An orchard cart's side wheels hang on slanting struts, one at each of two frame levels 150 mm apart, and this is that strut. Measured from the cart's middle, x to the right and y to the rear, it is welded between the side beam's outer face at x = 290 mm and the rear beam's front face at y = 185, both of 40 mm square tube; its outer face runs at 60° to the x axis through x = 329, y = -40, where a wheel bracket with cheeks 96 mm apart on centres is centred. Over a ridge the wheel pushes up with 1.6 kN, 350 mm outside that face, on both struts of a side together; the cart lives outdoors, both sides should share one part, and 200 are needed a year.

The wheel's load becomes a push on one strut and a pull on the other: 1,600 x 370 / 150 = 3.9 kN each. Half of it enters at the bracket's far cheek, 91 mm along a strut that is 291 mm long on its axis. Taken as a simple beam, that gives 123 N m.

Square tube of 40 x 2 mm in S235 sees 35 MPa from it. It is also as high as the beams, so the welds run level, and it needs only a saw and a drill. One end is cut 60° off square to lie on the side beam, the other 30° off square for the rear beam.

Once both ends are welded the tube is closed, so a 4 mm hole lets the air out during welding and water later. I drill it through top and bottom at mid-length. The strut can then be turned over and used on the other side.

The model, in FreeCAD:

```python
"""Brace: the strut, drawn along x with the middle of its axis at the origin, z up, and the 60° cut at -x.
Turned by 60° about z and moved to x = 363, y = 59 from the cart's middle, it is the right-hand one."""

import math
import FreeCAD as App
import Part
from FreeCAD import Vector

VENT = 4  # lets the air out of a tube while it is welded, and water later
SIDE_X = 632
SIDE_Y = -215
SIDE_HEADING = 60
REAR_Y = 535
BOX_BACK = 110
PIVOT_OFF = 30
LINK_L = 140
OUTER_Y = BOX_BACK + PIVOT_OFF
INNER_Y = OUTER_Y + LINK_L
BEAM, BEAM_WALL, BEAM_R = 40, 2, 4
FRAME_X, SIDE_FACE = 270, 350
REAR_BEAM_Y = REAR_Y - INNER_Y - PIVOT_OFF - BEAM / 2
SIDE_SIN, SIDE_COS = math.sin(math.radians(SIDE_HEADING)), math.cos(math.radians(SIDE_HEADING))
BRACE_Y = SIDE_Y + (SIDE_FACE + BEAM / 2) / SIDE_COS + (FRAME_X + BEAM / 2 - SIDE_X) * SIDE_SIN / SIDE_COS
BRACE_L = (REAR_BEAM_Y - BEAM / 2 - BRACE_Y) / SIDE_SIN  # length on the axis


def rounded_bar(width, radius):
    """A square bar along x, centred on the origin, with its long edges rounded."""
    length = BRACE_L + 2 * BEAM
    bar = Part.makeBox(length, width, width, Vector(-length / 2, -width / 2, -width / 2))
    return bar.makeFillet(radius, [e for e in bar.Edges if e.Length > length - 1])


tube = rounded_bar(BEAM, BEAM_R).cut(rounded_bar(BEAM - 2 * BEAM_WALL, BEAM_R - BEAM_WALL))

# The mitred outline in plan, wider and higher than the tube
corners = []
for side, mitre, ys in ((-1, SIDE_HEADING, (BEAM, -BEAM)), (1, SIDE_HEADING - 90, (-BEAM, BEAM))):
    for y in ys:
        corners.append(Vector(side * BRACE_L / 2 + y * math.tan(math.radians(mitre)), y, -BEAM))
outline = Part.Face(Part.makePolygon(corners + [corners[0]]))
brace = tube.common(outline.extrude(Vector(0, 0, 2 * BEAM)))

# One vent through the top and bottom walls
result = brace.cut(Part.makeCylinder(VENT / 2, 2 * BEAM, Vector(0, 0, -BEAM)))
Part.show(result)
```
